Housing of a 5.5 kW fan-cooled motor. Origin: axis, at the stator core's middle; x rearward, z up, mm.
- Stator core: 175.25 across, 140 long, shrunk in from the rear; 55 Nm.
- Shields, concentric with it: 177 spigots, 5 long, at x ±98; four M6 on radius 99, from the top. Both are put in with sealing compound; a flap on the rear one, out to y ±26 and up to z 102, closes the lead tunnels' open rear ends.
- Feet: seats at z -67.75, inner shoulders 3 high at y ±64.5; M8 at x ±27, y ±78.5.
- Terminal box: 77 square at x 3, z 110; M6 on 58 square. Three leads at each of y ±15 reach it from the rear winding head.
- Fittings: M8 lifting eyes (42 kg) at x/y 71/-85 and -71/85, z 67; 6 mm drains at x ±82, y 16, z -95; M5 earth at x -98, y -32.5, z -93; 2 mm plate pins at x ±33, y 108.
- Air blown forward outside; IP55; 30,000 yearly.

The housing has to grip the core, shed its heat and let six leads past. Aluminium A380 conducts well, and die casting forms thin fins at 30,000 a year.

The barrel is 4.5 mm thick round most of the core. The 0.25 mm interference stretches it to an average hoop stress of 0.25/175 x 71,000 = 100 MPa when cold. A slot for the leads would cut that hoop, so they run outside it in two tunnels, 14 to 16 mm wide. The tunnel mouths start 12 mm behind the core, and their lips are rounded R2 where the leads bend.

The fins run along the axis, with the air. Each bank is parallel to the die slide that forms it, and has 1.5° of draft.

A 1.6 mm shoulder stops the core at the front. Core seat and both registers are bored in one chucking, so the shields sit concentric with the core. The registers are 1 mm deeper than the spigots, which lets the shields seat on the end faces.

The part in CadQuery (millimetres):

```python
"""Frame."""

from math import radians, sqrt, tan
import cadquery as cq

HEIGHT = 112 - 0.25
DRAFT = 1.5
DIE_STOCK = 0.5
EDGE_BREAK = 0.5
PITCH = {4: 0.7, 5: 0.8, 6: 1, 8: 1.25, 20: 1.5, 25: 1.5}
SIDES, QUARTERS = (-1, 1), (0, 90, 180, 270)
FRAME_L, BARREL_R, ROOT_R = 196, 93, 92
REGISTER_R = 88.5
REGISTER_DEPTH = 6
FIN_R, FIN_TIP, FIN_L = 108, 2.4, 186
SIDE_FINS, TOP_FINS, BOTTOM_FINS = range(-55, 66, 10), range(36, 67, 10), (28, 37, 46)
FIN_GAPS = ((10, 64), (20, 75))  # room round the side lugs: half height, start from the middle
LOW_FIN_L, LOW_FIN_Y = 96, 83  # the lowest fin is cut back at both ends, over the holding-down bolts
CREST_L, CREST_TOP = 162, 106
BOLT_R, LUG_R, LUG_W, LUG_L, LUG_THREAD = 99, 106, 14, 18, 14
LUG_TIP = [(LUG_R - EDGE_BREAK, 0), (LUG_R + 2, -EDGE_BREAK - 2)]  # its chamfer, (r, z) from the turned face
BOX_X, PAD_W, PAD_TOP, PAD_WALL, PAD_SCREWS, PAD_THREAD = 3, 77, 110, 4.5, 58, 14
PAD_HOLES = [(i * PAD_SCREWS / 2, j * PAD_SCREWS / 2) for i in SIDES for j in SIDES]  # the box fits in four positions
DUCT_Y, DUCT_W, DUCT_TOP, DUCT_WALL, DUCT_FROM = 15, 14, 99, 3.5, 33  # the leads' way over the core
DUCT_FLOOR_R, DUCT_LIP, DUCT_DRAFT = 90.8, 12, 1  # the ducts' floor at the fan end, and how far it runs on past the core
MOUTH_R, LIP_ROUND = 8.5, 2  # the lip is rounded where the leads bend over it
EYES, EYE_SEAT, EYE_SPOT, EYE_THREAD = ((71, -85), (-71, 85)), 67, 24, 15
EARTH_AT, EARTH_THREAD = (-32.5, -93), 11
SHOULDER_R, SHOULDER_L = 85.9, 3  # the stator core's stop
DRAINS, DRAIN_D, DRAIN_SEAT = ((-82, 16), (82, 16)), 6, -95
PLATE_PINS = 66
PIN_D = 2
PIN_HOLE = 6.5
FOOT_TOP = 44
FOOT_SCREWS = ((-27, -78.5), (27, -78.5))
FOOT_THREAD = 16
RAIL_IN, RAIL_OUT, RAIL_STEP = 64.5, 86, 3  # the rail and its shoulder, which lines up the foot over its whole length
RAIL_HOLES = [(x, s * y) for s in SIDES for x, y in FOOT_SCREWS]
CAST_END, CAST_RAIL = FRAME_L / 2 + DIE_STOCK, FOOT_TOP - HEIGHT - DIE_STOCK
CORE_L = 140
STATOR_R = 87.5
HEAD_R = 78


def outline(*corners):
    """A face through corners (u, v) or (u, v, radius)."""
    face = cq.Sketch().polygon([c[:2] for c in corners + corners[:1]])
    for u, v, radius in (c for c in corners if len(c) == 3):
        face = face.vertices(cq.selectors.NearestToPointSelector((u, v, 0))).fillet(radius).reset()
    return face


def rounded(length, width, radius, places):
    """Rectangles with round corners, centred on the places."""
    return cq.Sketch().push(places).rect(length, width).reset().vertices().fillet(radius).reset()


def end_planes(x):
    """Workplanes on both ends of the frame, facing outwards."""
    return cq.Workplane("YZ", origin=(x, 0, 0)), cq.Workplane("ZY", origin=(-x, 0, 0))


def underside(z):
    """A workplane that faces down."""
    return cq.Workplane(cq.Plane((0, 0, z), (1, 0, 0), (0, 0, -1)))


def turned(*corners):
    """The outline (r, z) revolved about Z."""
    return cq.Workplane("XZ").placeSketch(outline(*corners)).revolve(360, (0, 0, 0), (0, 1, 0)).val()


def tapped(d, depth):
    """The room of a blind thread down from z = 0, drilled two pitches deeper."""
    core, floor = (d - PITCH[d]) / 2, -depth - 2 * PITCH[d]
    return turned((0, 0), (d / 2, 0), (d / 2, -depth), (core, -depth), (core, floor), (0, floor - core * tan(radians(20))))


def core_pin(d, depth):
    """The cored lead of a thread, down from z = 0."""
    top = (d - PITCH[d]) / 2 - 0.25
    return turned((0, 0), (top, 0), (top - depth * tan(radians(1)), -depth), (0, -depth))


def fin(across, angle):
    """The section of a fin that points along +u, turned by the angle."""
    root, tip = sqrt(ROOT_R**2 - across**2) - 3, sqrt(FIN_R**2 - across**2)
    half = FIN_TIP / 2 + (tip - root) * tan(radians(DRAFT))
    section = outline((root, across - half), (tip, across - FIN_TIP / 2, 0.9), (tip, across + FIN_TIP / 2, 0.9), (root, across + half))
    return section.moved(cq.Location((0, 0, 0), (0, 0, 1), angle))


def finned_barrel():
    """Each bank of fins is parallel to the slide that forms it."""
    low_fin = outline((LOW_FIN_L / 2, -BARREL_R - 1), (LOW_FIN_L / 2 + 10, -LOW_FIN_Y, 5), (CAST_END, -LOW_FIN_Y), (CAST_END, -BARREL_R - 1))
    gaps = (
        cq.Workplane("XY", origin=(0, 0, SIDE_FINS[0]))
        .placeSketch(low_fin)
        .extrude(3, both=True)
        .mirror("YZ", union=True)
    )
    for half, start in FIN_GAPS:
        gaps = gaps.union(
            cq.Workplane("XZ", origin=(0, -FIN_R - 1, 0))
            .rarray(2 * CAST_END, 1, 2, 1)
            .rect(2 * (CAST_END - start), 2 * half + 3)
            .extrude(-20, taper=6)
        )
    gaps = gaps.cut(cq.Workplane("YZ", origin=(-FRAME_L, 0, 0)).circle(BARREL_R).extrude(2 * FRAME_L)).mirror("XZ", union=True)

    # a thin slice of the barrel gives the section
    plane = cq.Workplane("YZ", origin=(CAST_END - 2, 0, 0))
    section = plane.circle(ROOT_R).extrude(-1)
    step, edge = FOOT_TOP - HEIGHT - RAIL_STEP, RAIL_IN + DIE_STOCK
    for s in SIDES:
        rail = outline((s * 56, step), (s * (edge - 0.2), step), (s * edge, CAST_RAIL), (s * RAIL_OUT, CAST_RAIL),
                       (s * RAIL_OUT, CAST_RAIL + 4, 1), (s * 58, CAST_RAIL + 5))  # the foot's rail
        section = (
            section.union(plane.placeSketch(*[fin(s * h, 90 - 90 * s) for h in SIDE_FINS]).extrude(-1))
            .union(plane.placeSketch(*[fin(s * y, 90) for y in TOP_FINS]).extrude(-1))
            .union(plane.placeSketch(*[fin(s * y, -90) for y in BOTTOM_FINS]).extrude(-1))
            .union(plane.placeSketch(rail).extrude(-1))
        )
    barrel = (
        section.faces(">X")
        .wires()
        .toPending()
        .offset2D(1)
        .offset2D(-1)  # out and back: R1 at the roots
        .extrude(-2 * (CAST_END - 2), combine=False)
    )
    barrel = barrel.cut(
        cq.Workplane("XY")
        .polyline([(CAST_END - 2.5, STATOR_R), (CAST_END, STATOR_R), (CAST_END, FIN_R + 3), (FIN_L / 2, FIN_R + 3)])
        .close()
        .revolve(360, (0, 0, 0), (1, 0, 0))
        .mirror("YZ", union=True)
    )
    for face in end_planes(CAST_END):
        barrel = barrel.union(face.circle(BARREL_R).extrude(-4.5))
    return barrel.cut(gaps)


def pad_opening():
    """The inside of the box pad, with a screw boss in each corner."""
    a, b = PAD_W - 2 * PAD_WALL, PAD_SCREWS - 2 * 6
    return cq.Sketch().rect(a, b).rect(b, a).clean().vertices().fillet(4).reset()


def frame_bosses():
    bosses = cq.Workplane("XY")
    # box pad, the two tall fins beside it and the roofs of the lead ducts
    for length, width, places, top in ((PAD_W + 2, PAD_W + 2, [(BOX_X, 0)], PAD_TOP + DIE_STOCK),
                                       (CREST_L, 4.6, [(BOX_X, s * TOP_FINS[0]) for s in SIDES], CREST_TOP),
                                       (70, DUCT_W + 2 * DUCT_WALL + 2, [(CAST_END - 29, s * DUCT_Y) for s in SIDES], DUCT_TOP + DUCT_WALL)):
        bosses = bosses.union(
            cq.Workplane("XY", origin=(0, 0, 80))
            .placeSketch(rounded(length, width, min(9, width / 3), places))
            .extrude(top - 80, taper=DRAFT)
        )
    bosses = bosses.cut(
        cq.Workplane("XY", origin=(BOX_X, 0, PAD_TOP + DIE_STOCK)).placeSketch(pad_opening()).extrude(-28, taper=2.5)
    )
    # lugs for the shield bolts
    lugs = (
        cq.Workplane("XY", origin=(0, 0, ROOT_R - 2))
        .placeSketch(rounded(2 * LUG_L + 5, LUG_W + 1.5, 3, [(s * CAST_END, 0) for s in SIDES]))
        .extrude(LUG_R - ROOT_R + 2, taper=6)
    )
    for a in QUARTERS:
        bosses = bosses.union(lugs.rotate((0, 0, 0), (1, 0, 0), a))
    # bosses for the eyes, foot screws, drains, rating plate and earth screw
    half_turn = cq.Location((0, 0, 0), (0, 0, 1), 180)
    x, y = EYES[0]
    eye = outline((x - 10.2, y + 24), (x - 9.5, y - 10, 9), (x + 9.5, y - 10, 9), (x + 10.2, y + 24))
    for amount in (EYE_SEAT + DIE_STOCK - SIDE_FINS[-1], -20):
        bosses = bosses.union(
            cq.Workplane("XY", origin=(0, 0, SIDE_FINS[-1])).placeSketch(eye, eye.moved(half_turn)).extrude(amount, taper=6)
        )
    feet = [outline((x - 7.7, y + 16), (x - 7, y - 7, 6), (x + 7, y - 7, 6), (x + 7.7, y + 16)) for x, y in FOOT_SCREWS]
    bosses = bosses.union(
        cq.Workplane("XY", origin=(0, 0, CAST_RAIL + 1))
        .placeSketch(*feet, *[foot.moved(half_turn) for foot in feet])
        .extrude(SIDE_FINS[1] - CAST_RAIL - 1)
    )
    bosses = bosses.union(
        cq.Workplane("XY", origin=(0, 0, DRAIN_SEAT)).pushPoints(DRAINS).eachpoint(cq.Solid.makeCone(5.5, 6, 7).moved, True)
    )
    bosses = bosses.union(
        cq.Workplane("ZX", origin=(0, ROOT_R - 2, 0))
        .rarray(1, PLATE_PINS, 1, 2)
        .rect(11, 7)
        .extrude(FIN_R - ROOT_R + 2, taper=DRAFT)
    )
    bosses = bosses.union(
        cq.Workplane("XY", origin=(-CAST_END, EARTH_AT[0], -82)).rect(2 * LUG_L - 4, 11).extrude(-19, taper=DRAFT)
    )
    return bosses.intersect(cq.Workplane("XY").box(2 * CAST_END, 4 * FIN_R, 4 * FIN_R))


def lead_ducts():
    """Tunnels on the barrel, which stays a closed hoop round the core; each has a round-ended mouth over the rear head."""
    end, lip = cq.Workplane("YZ", origin=(CAST_END, 0, 0)), DUCT_FLOOR_R + 0.5
    mouth_x = CORE_L / 2 + DUCT_LIP + MOUTH_R
    mouth = turned((0, HEAD_R), (MOUTH_R, HEAD_R), (MOUTH_R, lip, LIP_ROUND), (MOUTH_R + 3, lip), (MOUTH_R + 3, PAD_TOP), (0, PAD_TOP))
    mouths = (
        cq.Workplane("XY", origin=(mouth_x, 0, HEAD_R))
        .box(FRAME_L, PAD_W, PAD_TOP, centered=False)
        .union(cq.Workplane(cq.Plane((mouth_x, 0, 0), (1, 0, 0), (0, DUCT_Y, STATOR_R))).eachpoint(mouth.moved, True))
        .mirror("XZ", union=True)
    )
    section = rounded(DUCT_W + 2, 24, 3, [(s * DUCT_Y, DUCT_TOP - 12) for s in SIDES])
    tunnels = (
        section.copy()
        .circle(DUCT_FLOOR_R, mode="s")
        .reset()
        .vertices(cq.selectors.BoxSelector((-DUCT_FLOOR_R, 0, -1), (DUCT_FLOOR_R, DUCT_FLOOR_R, 1)))
        .fillet(2)
        .reset()
    )
    return (
        end.placeSketch(section)
        .extrude(DUCT_FROM - CAST_END, taper=DUCT_DRAFT)
        .intersect(mouths)
        .union(end.placeSketch(tunnels).extrude(DUCT_FROM - CAST_END, taper=DUCT_DRAFT))
    )


def frame_pins():
    eyes, rail = cq.Workplane("XY", origin=(0, 0, EYE_SEAT + DIE_STOCK)), underside(CAST_RAIL)
    pin = core_pin(8, EYE_THREAD + 5)
    pins = (
        cq.Workplane("XY")
        .union(eyes.pushPoints(EYES).eachpoint(pin.moved, True))
        .union(rail.pushPoints(RAIL_HOLES).eachpoint(pin.moved, True))
        # pockets that keep the roots of these bosses thin
        .union(eyes.pushPoints([(x, 0.88 * y) for x, y in EYES]).slot2D(12, 6).extrude(-13, taper=3))
        .union(rail.pushPoints([(x, 0.87 * y) for x, y in RAIL_HOLES]).slot2D(10, 5).extrude(-8, taper=4))
    )
    for face in end_planes(CAST_END):
        pins = pins.union(face.polarArray(BOLT_R, 0, 360, 4).eachpoint(core_pin(6, LUG_THREAD + 2).moved, True))
    return pins.union(
        cq.Workplane("XY", origin=(BOX_X, 0, PAD_TOP + DIE_STOCK))
        .pushPoints(PAD_HOLES)
        .eachpoint(core_pin(6, PAD_THREAD + 8).moved, True)
    ).union(cq.Workplane("ZY", origin=(-CAST_END, *EARTH_AT)).eachpoint(core_pin(5, EARTH_THREAD).moved, True))


def frame_casting():
    mouth, relief, stop = REGISTER_R - DIE_STOCK, STATOR_R + 0.25, -CORE_L / 2 - SHOULDER_L
    bore = turned((0, -CAST_END), (mouth, -CAST_END), (relief, stop - 3), (SHOULDER_R, stop), (STATOR_R - 0.3, CORE_L / 2 + 2),
                  (relief, CORE_L / 2 + 5), (mouth, CAST_END), (0, CAST_END))  # narrowest at the core's stop, relieved at both ends
    return (
        finned_barrel()
        .union(frame_bosses())
        .cut(cq.Workplane("YZ").eachpoint(bore.moved, True))
        .cut(lead_ducts())
        .cut(frame_pins())
    )


end = FRAME_L / 2
# the stator's seat, down to its shoulder
cuts = cq.Workplane("YZ", origin=(end, 0, 0)).circle(STATOR_R).extrude(-end - CORE_L / 2)
for face in end_planes(end):
    cuts = (
        cuts.union(face.circle(FIN_R + 8).extrude(2))
        .union(face.circle(REGISTER_R).extrude(-REGISTER_DEPTH))
        .union(face.eachpoint(turned(*LUG_TIP, (LUG_R + 2, 0)).moved, True))
        .union(face.polarArray(BOLT_R, 0, 360, 4).eachpoint(tapped(6, LUG_THREAD).moved, True))
    )
cuts = cuts.union(cq.Workplane("ZY", origin=(-end, *EARTH_AT)).eachpoint(tapped(5, EARTH_THREAD).moved, True))

pad = cq.Workplane("XY", origin=(BOX_X, 0, PAD_TOP))
cuts = cuts.union(pad.rect(PAD_W + 5, PAD_W + 5).extrude(2)).union(
    pad.pushPoints(PAD_HOLES).eachpoint(tapped(6, PAD_THREAD).moved, True)
)

eyes = cq.Workplane("XY", origin=(0, 0, EYE_SEAT)).pushPoints(EYES)
cuts = cuts.union(eyes.circle(EYE_SPOT / 2).extrude(2)).union(eyes.eachpoint(tapped(8, EYE_THREAD).moved, True))

rail = underside(FOOT_TOP - HEIGHT)
cuts = cuts.union(rail.rarray(1, 2 * RAIL_IN + 30, 1, 2).rect(FRAME_L, 30).extrude(5)).union(
    rail.pushPoints(RAIL_HOLES).eachpoint(tapped(8, FOOT_THREAD).moved, True)
)

cuts = cuts.union(
    cq.Workplane("XY", origin=(0, 0, DRAIN_SEAT)).pushPoints(DRAINS).circle(DRAIN_D / 2).extrude(15)
).union(
    cq.Workplane("ZX", origin=(0, FIN_R, 0)).rarray(1, PLATE_PINS, 1, 2).circle(PIN_D / 2).extrude(-PIN_HOLE)
)

result = frame_casting().cut(cuts)
```
